- Takes the key of a rotary switch, carries its tumblers and turns a coupler behind. 20,000 a year.
- Datum: axis and the lock shell's rear face; heights forward, y up.
- Shell: bore 11.0 up to height 3.1, for an O-ring 8.5 x 1.5; bore 12.0 from 4.5, widening 0.5 degrees a side to its front at 19.6.
- Key: 2.2 thick, y -3.8 to 3.3, reaching 18.9 behind its shoulder at height 21.5. A V groove 0.8 deep runs at y -2.2, on the left.
- Tumblers: five, 5.4 x 10.4 x 1.2, sliding along y at heights 6.1 to 17.3. Springs 1.6 across push their tabs down, at x 3.6, y -1.5 to 2.7.
- Coupler: level slot 4.2 wide, 10.2 long, heights -5.8 to -3.0.
- A clip for a 7 mm groove, 0.9 thick, sits behind the shell.
- Forced torque 2 N m; the face is hosed.

Five slots, five spring wells and a keyway leave little metal, so the part is cast in zinc, which fills such thin ribs. It is nickel plated against the hose water.

- **Body:** 11.85 mm across at the rear, tapering with the shell's bore, so the play stays even.
- **Head and clip groove:** a head 14.3 mm across takes the push on the key; the clip takes the pull.
- **Slots:** 1.55 mm wide at the surface, narrowing inward. They guide the tumblers closest at the middle.
- **Keyway:** 2.7 mm wide, with a ward for the key's groove and a funnel at its mouth. It ends blind, so water gets further in only through slots and wells.
- **Seal groove:** it lies behind the slots and stops that water. It is turned after casting, to remove the seam under the ring.
- **Tail:** flats 4.0 mm apart and 9.2 wide. At 2 N m they see about 2000 / (0.25 x 9.2 x 4²) = 54 MPa.

CAD program (CadQuery, mm):

```python
"""Plug."""

from math import radians, sqrt, tan
import cadquery as cq

DRAFT, FULL_DRAFT = 0.5, 1
PLAY, RUN = 0.1, 0.15  # play on each side of what sits, and of what runs
DETENT_ROOM = 5.6
WEB_Z = DETENT_ROOM + 1.1
COUPLER_Z = WEB_Z + PLAY
COUPLER_H = 3.7
DRUM = 13.5
BORE = 12
SHELL_L = 19.6
PLUG_D, FACE_D, PLUG_END, KEY_SEAT = BORE - 0.15, 14.3, 22.1, 21.5
KEYWAY_L, KEYWAY_W, WARD = 19.2, 2.7, 0.6
ENTRY_W, ENTRY_H, ENTRY_Y, FUNNEL, MARK_D, MARK_Y = 3.8, 11.2, 0.7, 30, 1.3, -6
TAIL_D, TAIL_T, TAIL_L, CLIP_D, CLIP_T = 10, 4, 2.8, 7, 0.9
SEAL_Z, SEAL_GROOVE, SEAL_BORE, SEAL_BORE_L, PLUG_SEAL = 1.9, 2, 11, 3.1, (8.5, 1.5)  # the ring, 11.5 across, goes in through the shell's 12.0 bore, clear of the grooves there that lock the tumblers
TUMBLER_W = 5.4
TUMBLER_T = 1.2
WELL_X = 3.6
WELL_Y = 2.7
WELL_D = 2
KEY_BACK = -3.8
KEY_TOP = 3.3
HIGH, LOW, FIRST_CUT, CUT_PITCH = 2.5, 1, -4.2, 2.8
CODE = (HIGH, LOW, HIGH, LOW, HIGH)
CUT_X = [FIRST_CUT - CUT_PITCH * i for i in range(len(CODE))]
GROOVE_Y = -2.2
KEY_POINT = (-19.1, -1, 0.6)


def keyway():
    """The key's way in the plug, with the ward that runs in its groove and the seat of its shoulder."""
    side, low, high = KEYWAY_W / 2, KEY_BACK - PLAY, KEY_TOP + 2 * PLAY
    middle, end = (low + high) / 2, KEY_SEAT - KEYWAY_L
    way = (
        cq.Workplane("XY", origin=(0, middle, KEY_SEAT))
        .rect(KEYWAY_W, high - low)
        .extrude(-KEYWAY_L, taper=DRAFT / 2)
    )
    # the ward is thickest at the keyway's end
    crest = WARD - side + sqrt(2) * KEYWAY_L * tan(radians(DRAFT / 2))
    ward = (
        cq.Workplane("XY", origin=(0, 0, end))
        .polyline([(crest, GROOVE_Y), (crest - 2, GROOVE_Y + 2), (crest - 2, GROOVE_Y - 2)])
        .close()
        .extrude(KEYWAY_L, taper=DRAFT / 2)
    )
    point = (  # its end follows the key's point
        cq.Workplane("YZ", origin=(0, KEY_POINT[1], end - 2 * PLAY))
        .polyline([(0, 0), (PLUG_END, PLUG_END), (-PLUG_END, PLUG_END)])
        .close()
        .extrude(KEYWAY_W, both=True)
    )
    funnel = (  # a funnel leads the key in, and onto the ward
        cq.Workplane("XY", origin=(0, middle, KEY_SEAT))
        .rect(ENTRY_W - 2 * PLAY, high - low + 0.8)
        .extrude(-2.2, taper=FUNNEL)
    )
    entry = (
        cq.Workplane("XY", origin=(0, ENTRY_Y, PLUG_END))
        .rect(ENTRY_W, ENTRY_H)
        .extrude(KEY_SEAT - PLUG_END, taper=5)
    )
    mark = (  # position mark
        cq.Workplane("XY", origin=(0, MARK_Y, PLUG_END))
        .circle(MARK_D / 2)
        .extrude(KEY_SEAT - PLUG_END, taper=5)
    )
    return way.cut(ward).intersect(point).union(funnel).union(entry).union(mark)


def wells():
    """Rooms of the tumblers' tabs and springs, open below."""
    room = cq.Sketch().rect(WELL_D + 0.4, WELL_D).vertices().fillet(0.5)
    return (
        cq.Workplane("XZ", origin=(0, -BORE / 2, 0))
        .pushPoints([(WELL_X - 0.2, KEY_SEAT + x) for x in CUT_X])
        .placeSketch(room)
        .extrude(-(BORE / 2 + WELL_Y), taper=FULL_DRAFT)
    )


stock = 0

body, land, seal, tail = PLUG_D / 2, SEAL_BORE / 2 - PLAY, PLUG_SEAL[0] / 2 + stock, COUPLER_Z + COUPLER_H + 2 * RUN - DRUM
head, cone_end = SHELL_L + RUN, KEY_SEAT + CUT_X[-1] - 1.2
steps = [(TAIL_D / 2, tail - TAIL_L), (CLIP_D / 2, -CLIP_T - PLAY), (land, -PLAY / 2), (seal, SEAL_Z - SEAL_GROOVE / 2), (land, SEAL_Z + SEAL_GROOVE / 2), (0, SEAL_BORE_L + 0.4)]
profile = [  # its body tapers with the shell's cast bore
    (0, tail - TAIL_L),
    *[(r, z) for (r, z0), (_, z1) in zip(steps, steps[1:]) for z in (z0, z1)],
    (body, cone_end),
    (body + (head - cone_end) * tan(radians(DRAFT)), head),
    (FACE_D / 2, head),
    (FACE_D / 2, PLUG_END),
    (0, PLUG_END),
]
plug = (
    cq.Workplane("XZ")
    .polyline(profile)
    .close()
    .revolve(360, (0, 0, 0), (0, 1, 0))
    .edges(">Z")
    .fillet(0.4)
)

flats = (  # driving flats
    cq.Workplane("XY", origin=(0, 0, tail - TAIL_L))
    .rarray(1, TAIL_D + TAIL_T / 2, 1, 2)
    .rect(2 * TAIL_D, TAIL_D - TAIL_T / 2)
    .extrude(TAIL_L)
)
plug = plug.cut(flats)

for side in (1, -1):  # tumbler slots
    depth = side * (BORE / 2 + PLAY)
    slots = (
        cq.Workplane("XZ", origin=(0, -depth, 0))
        .pushPoints([(0, KEY_SEAT + x) for x in CUT_X])
        .rect(TUMBLER_W + 0.35, TUMBLER_T + 0.35)
        .extrude(-depth, taper=FULL_DRAFT)
    )
    plug = plug.cut(slots)

plug = plug.cut(wells()).cut(keyway())

result = plug
```
